In an optical disc mould, a tube holds the stamper by its centre hole and is drawn in from behind by a nut. Sizes are in mm on the axis; z 0 is the tube's rear end.
- Nut: M30 × 1.5, z 0.3 to 4.8, then a 31 bore to z 16. Its grease must be shut off from the air.
- Plate: bore 31.6 with a 0.4 chamfer, front face at z 24, with a 3.1 keyway for a 3 × 3 × 8 key. An air groove 4 wide runs across this face into the bore.
- Mirror: bore 35.4, z 34 to 50, centres the tube with 0.004 play. An O-ring lies at its start.
- Stamper: hole 35.42, top at z 50.3. It mustn't be squeezed.
- Inside: a sleeve, 24.996 across, centred near the front. The tube's rear end keeps the sleeve's shoulder back, with 0.01 play at most. Release air enters from outside at z 30.
- The disc must be flat from 26 to 33 across.
- Melt: 40 N/mm². Mould: 120 °C.
- 40 a year.

The front face is flush with the stamper from 25 to 33.8 mm across, so the disc's clamping area stays flat. Only a claw, 33.8 to 36.6 mm across and 0.3 high, stands proud and reaches over the stamper's edge. It stops 0.02 mm above it.

Melt pushes on the tube with 40 × π/4 × (36.6² - 25²) = 22 kN. A shoulder at z 24 passes this to the plate, so the claw never presses on the stamper. About 93 mm² bears there, or 240 N/mm², which is high but accepted in pre-hardened steel.

Nearly three turns of thread hold the tube, and a key seat keeps it from turning with the nut. A groove in front of the thread takes an O-ring that seals off the grease outside the tube. A cone leads up to the 35.396 mm seat and protects the mirror's O-ring.

Air passes a 3 mm hole into the bore, which is 25.4 mm there and 25 at the sleeve's seat. The rear end is ground to meet the sleeve's shoulder, but their play still leaves the air a slit of up to 0.01 mm to the thread, so the grease isn't shut off as it must be. The sleeve needs a 23 × 1 O-ring at z 14, in a groove 23.8 mm across at its floor and 1.5 mm wide. The 25.4 mm bore then squeezes the ring by 0.2 mm, and the chamfer at the tube's rear end leads it in. The tube is turned from pre-hardened stainless 420, then ground on its fits.

The part in CadQuery (millimetres):

```python
"""Inner holder."""

import cadquery as cq

DIE_T = 81
INTER_T = 29
BACK_T = 10
INTER_W = DIE_T
RING_W = INTER_W + INTER_T
VENT = 0.02  # gas passes a slit of this width, melt doesn't
MIRROR_T = 16
CENTRE_D = 35.4
STAMPER_T = 0.3
MIRROR_W = RING_W + BACK_T
STAMPER_W = MIRROR_W + MIRROR_T
CAVITY_W = STAMPER_W + STAMPER_T
EDGE = 0.4
ROOT = 0.5
SNUG = 0.004
HOLDER_THREAD = 4.5
GEAR_W = 86
KEY = 3
HOLDER_KEY_L = 8
KEY_V = -13.9
KEY_Z = 22
HOLDER_L, SHOULDER_D, CLAW_FOOT, CLAW_CREST, CLAW_D, CLAW_H = CAVITY_W - GEAR_W, 34.6, 33.8, 34.4, 36.6, 0.3
SHOULDER_Z, CLAW_Z, CLAW_TOP = RING_W - GEAR_W, HOLDER_L + VENT, HOLDER_L + CLAW_H

# Square edges are chamfered and roots rounded, unless they stay sharp.
body = (
    cq.Workplane("XZ")
    .moveTo(25.4 / 2 + EDGE, 0)
    .lineTo(30 / 2 - EDGE, 0)
    .lineTo(30 / 2, EDGE)
    # thread and its undercut
    .lineTo(30 / 2, HOLDER_THREAD)
    .lineTo(28 / 2, HOLDER_THREAD)
    .lineTo(28 / 2, HOLDER_THREAD + 3)
    .lineTo(30.85 / 2, HOLDER_THREAD + 3)
    # groove
    .lineTo(30.85 / 2, 9.5)
    .lineTo(28.6 / 2, 9.5)
    .lineTo(28.6 / 2, 11.5)
    .lineTo(30.85 / 2, 11.5)
    # shoulder
    .lineTo(30.85 / 2, SHOULDER_Z - ROOT)
    .tangentArcPoint((ROOT, ROOT), relative=True)
    .lineTo((SHOULDER_D - 0.3) / 2, SHOULDER_Z)
    .lineTo(SHOULDER_D / 2, SHOULDER_Z + 1)
    .lineTo(SHOULDER_D / 2, 32)
    .lineTo((CENTRE_D - SNUG) / 2, 33.5)
    # claw
    .lineTo((CENTRE_D - SNUG) / 2, CLAW_Z)
    .lineTo(CLAW_D / 2, CLAW_Z)
    .lineTo(CLAW_D / 2, CLAW_TOP)
    .lineTo(CLAW_CREST / 2, CLAW_TOP)
    .lineTo(CLAW_FOOT / 2, HOLDER_L)
    # bore
    .lineTo(25 / 2, HOLDER_L)
    .lineTo(25 / 2, 36)
    .lineTo(25.4 / 2, 36)
    .lineTo(25.4 / 2, EDGE)
    .close()
    .revolve(360, (0, 0, 0), (0, 1, 0))
)

key_seat = (
    cq.Workplane("XZ", origin=(0, KEY_V, KEY_Z))
    .rect(KEY - 0.02, HOLDER_KEY_L)
    .extrude(5)
    .edges("|Y")
    .fillet(1.48)
)

release_air_hole = cq.Workplane("XZ", origin=(0, 0, 30)).circle(3 / 2).extrude(SHOULDER_D)

result = body.cut(key_seat).cut(release_air_hole)
```
